Join an air cylinder's rod end to the link that it swings. The link has two level ears, each 14 mm thick and 22 mm apart, with 16 mm bores on one upright axis. The upper bore has a 1 mm chamfer at its top. The rod end between them is 21 mm wide and also has a 16 mm bore. It turns about 57° on its axis at each stroke.

The pin is fitted from above, after the link is in place. An M6 set screw comes in from the side at half the thickness of the lower ear. Take the upper ear's top face as datum: the screw's axis is 43 mm below it.

At 7 bar the cylinder pushes with 2.2 kN, and it reverses twice in every tool change. The place is splashed with coolant and greased rarely. Make 500 a year.

Taking the load at the middle and the supports at the ears' middles, 36 mm apart, 2.2 kN bends the pin with 20 N m. On 16 mm that is about 50 N/mm², so wear decides the steel and not strength. C45 can be induction hardened and ground, and costs little.

The pin is turned with a head 21 mm across and 4 mm high that rests on the upper ear, so it can't drop through. The shank is 15.97 mm, a sliding fit, and 52 mm long, which brings it 2 mm out below the lower ear.

A groove 7 mm wide and 0.5 mm deep lies 43 mm under the head. The set screw stands in it, stops the pin from rising, and raises no burr on the ground surface. Under the head a round relief replaces the sharp corner, where hardening could start a crack.

CAD program (build123d, mm):

```python
"""Rod pin."""

from math import radians, tan
from build123d import *

ROD_PIN_D = 16
EAR = 14
EAR_GAP = 22
CUT = Mode.SUBTRACT


def outline(points, corner=0):
    with BuildSketch(mode=Mode.PRIVATE) as sketch:
        with BuildLine():
            if corner:
                FilletPolyline(*points, radius=corner, close=True)
            else:
                Polyline(*points, close=True)
        make_face()
    return sketch.sketch


def disc(centre, d):
    with BuildSketch(mode=Mode.PRIVATE) as sketch:
        with Locations(centre):
            Circle(d / 2)
    return sketch.sketch


def turned(profile, mode=Mode.ADD):
    """A body of revolution about z, from (radius, z) points."""
    revolve(Plane.XZ * outline(profile), Axis.Z, mode=mode)


def centre_hole(mouth, face, way):
    turned([(0, face), (mouth / 2, face), (0, face + way * mouth / 2 / tan(radians(30)))], CUT)


UNDERCUT = (2, 0.3)  # only the second is used here: how deep the relief at the head cuts into the shank
PIN_HEAD, PIN_PLAY, SET_GROOVE = (5, 4), 0.03, (7, 0.5)  # so much wider than the pin, and high; the set screw's groove, wide and deep
PIN_RELIEF_R = 1  # a round undercut at the head, against cracks in hardening
PIN_CENTRE = 3  # mouth of a 60 degree centre hole, made only in a pin with a clip; this one has none
ROD_PIN_LENGTH = EAR_GAP + 2 * EAR + 2
ROD_PIN_GROOVE = -EAR - EAR_GAP - EAR / 2
ANCHOR_CLIP = (12, 1.3, 23)


def set_groove(middle):
    return (middle - SET_GROOVE[0] / 2, middle + SET_GROOVE[0] / 2)


d = ROD_PIN_D
length = ROD_PIN_LENGTH
groove = ROD_PIN_GROOVE
clip = None

r, head, high = (d - PIN_PLAY) / 2, (d + PIN_HEAD[0]) / 2, PIN_HEAD[1]
low, top = set_groove(groove)
floor = d / 2 - SET_GROOVE[1]
ring = [(r, clip), (ANCHOR_CLIP[0] / 2, clip), (ANCHOR_CLIP[0] / 2, clip - ANCHOR_CLIP[1] - 0.05), (r, clip - ANCHOR_CLIP[1] - 0.05)] if clip else []
relief = (r - UNDERCUT[1] + PIN_RELIEF_R, -PIN_RELIEF_R)
with BuildPart() as pin:
    with BuildSketch(Plane.XZ):
        add(outline([(0, high), (head - 0.5, high), (head, high - 0.5), (head, 0), (relief[0], 0), relief, (r, relief[1]), (r, top), (floor, top), (floor, low), (r, low),
                     *ring, (r, 1 - length), (r - 1, -length), (0, -length)]))
        add(disc(relief, 2 * PIN_RELIEF_R), mode=CUT)
    revolve(axis=Axis.Z)
    if clip:
        centre_hole(PIN_CENTRE, -length, 1)

result = pin.part
```
